Each power terminal of our wall battery needs a metal post that takes 100 A from a busbar inside to the installer's cable outside. We need 4,000 a year.

Heights count from the sheet-metal floor that the post passes through.

- Above: the cable lug seats at +10. It has an 8.4 mm hole and is up to 4.7 thick. A 2 mm spring washer and an M8 nut 6.8 high follow, tightened to 8 N m.
- A soft cap grips the end of the thread from +23.5 upward; its inside ends at +29.2.
- Below: a 3 mm busbar seats at -10, held by an M8 bolt that enters the post by 11 mm.
- Between: a plastic body is moulded round the post from -9 to +9, with a barrel 19.6 across. It insulates the post and is all that holds it, against the nut's torque and tugs on the cable.

The plastic must hold the post against turning and pulling, so I start from hexagon bar, 14 across flats. The flats take the 8 N m. A groove 11 mm across at its root takes the pull; its 45 degree flanks and 1.5 mm root radius don't notch the plastic. The corners are turned down to 15.4, which leaves 2.1 mm of plastic over them.

The nut's 8 N m gives about 8 / (0.2 x 0.008) = 5 kN. In the 6.2 mm relief under the thread that is 166 MPa, where annealed copper would yield. CuCr1Zr is hard and still conducts well. It is sawn, turned from both ends and tinned.

The stud is 19 mm long: 4.7 for the lug, 2 for the washer, 6.8 for the nut and 5.5 for the cap. Below, the M8 thread is 13 deep for a bolt that enters 11. Beside the groove about 58 mm² remains round the bore: 1.7 A/mm².

CAD program (build123d, mm):

```python
"""Terminal post. Hexagon bar of hard copper alloy: stud M8 for the cable's lug above, 8 N m; tapped M8 below. Origin: on the upper face of the sheet-metal floor."""

from build123d import *

TERMINAL_UP = 10
TERMINAL_DOWN = 10
TERMINAL_STUD = 19
TERMINAL_TAP = 13
TERMINAL_DRILL = 16
TERMINAL_HEX, TERMINAL_CORNERS = 14, 15.4  # the post across flats and over its turned corners
STUD_RELIEF, STUD_LEAD, POST_GROOVE = (6.2, 2), 0.8, (11, 1.5, 4)  # across and wide; chamfer; across, root radius and over the floor
UP = (Align.CENTER, Align.CENTER, Align.MIN)


def post_shank():
    """What the plastic is moulded over: the flats take the torque, the groove the pull; its flanks slope, so as not to notch the plastic."""
    across, root, height = POST_GROOVE
    with BuildPart() as shank:
        with BuildSketch(Plane.XY.offset(-TERMINAL_DOWN)):
            RegularPolygon(TERMINAL_HEX / 2, 6, major_radius=False)
            Circle(TERMINAL_CORNERS / 2, mode=Mode.INTERSECT)
        extrude(amount=TERMINAL_DOWN + TERMINAL_UP)
        with BuildSketch(Plane.XZ):
            with Locations(Location((across / 2 + root, height), -45)):
                Rectangle(2 * root, 2 * root, align=Align.MIN)
            offset(amount=root)
        revolve(axis=Axis.Z, mode=Mode.SUBTRACT)
    return shank.part


with BuildPart() as post:
    add(post_shank())
    with Locations((0, 0, TERMINAL_UP)):
        Cylinder(STUD_RELIEF[0] / 2, STUD_RELIEF[1], align=UP)
    with Locations((0, 0, TERMINAL_UP + STUD_RELIEF[1])):
        Cylinder(4, TERMINAL_STUD - STUD_RELIEF[1], align=UP)
    chamfer(post.edges().sort_by(Axis.Z)[-1], STUD_LEAD)
    with Locations((0, 0, -TERMINAL_DOWN)):
        Hole(4, TERMINAL_TAP)
        Hole(3.4, TERMINAL_DRILL)

result = post.part
```
